Two spur pinions on a bomb disposal robot, one for the turret and one for the gripper's roll, need a part that keeps them on their motor shafts. It should be the same for both: 20 a year.

Each pinion is bored 16 mm, with a keyway 5 mm wide that reaches 10.3 mm from the axis. It stands 0.5 to 1 mm beyond the shaft's end. The shaft has an M6 thread in that end. The smaller pinion's teeth start at 39 mm diameter, and it faces a pocket 32 mm across and 5 mm deep, whose mouth is 4 mm from the pinion. Spur teeth give no steady end thrust, so the part only has to stand the screw's pull, about 7 kN.

One flat washer under an M6 screw does it. Since the pinion stands proud of the shaft, the washer presses on the pinion and clamps it against the shaft's shoulder.

It is 28 mm across. That covers the keyway with 3.7 mm to spare, so the key can't creep out, and is 2 mm smaller all round than the 32 mm pocket. It also stays well inside the teeth. The washer ends level with the pocket's mouth, so only the screw's head stands in the pocket. There it must be a button head, 3.3 mm high: a cap head, 6 mm high, would strike the pocket's floor.

The washer has to bridge the 16 mm bore under the screw's head, so a thin standard washer would dish. At 4 mm thick, the 7 kN shears it round a 10 mm head with 7,000 / (π × 10 × 4) = 56 MPa. Bending is the harder load. The head presses at a mean radius of 4.15 mm, and the bore's edge, with its lead-in, supports the washer at 8.5 mm. Across the washer's middle that makes 7,000 / π × (8.5 − 4.15) = 9,700 N mm on a section of (28 − 6.6) × 4² / 6 = 57 mm³, so 170 MPa on average, against the 355 MPa at which S355 yields. The hole's edge bears over twice the average and may yield a little, but the section as a whole would take about three times the pull. The hole is 6.6 mm.

S355 plate is cut by laser and tumbled to take off the burr, with no machining.

The model, in FreeCAD:

```python
"""Pinion washer."""

import FreeCAD as App
import Part
from FreeCAD import Vector

CLEAR = {3: 3.4, 4: 4.5, 5: 5.5, 6: 6.6, 8: 9, 10: 11}  # ISO 273 clearance holes
WASHER_T = 4

washer = Part.makeCylinder(28 / 2, WASHER_T)
washer = washer.cut(Part.makeCylinder(CLEAR[6] / 2, WASHER_T))

result = washer
Part.show(result)
```
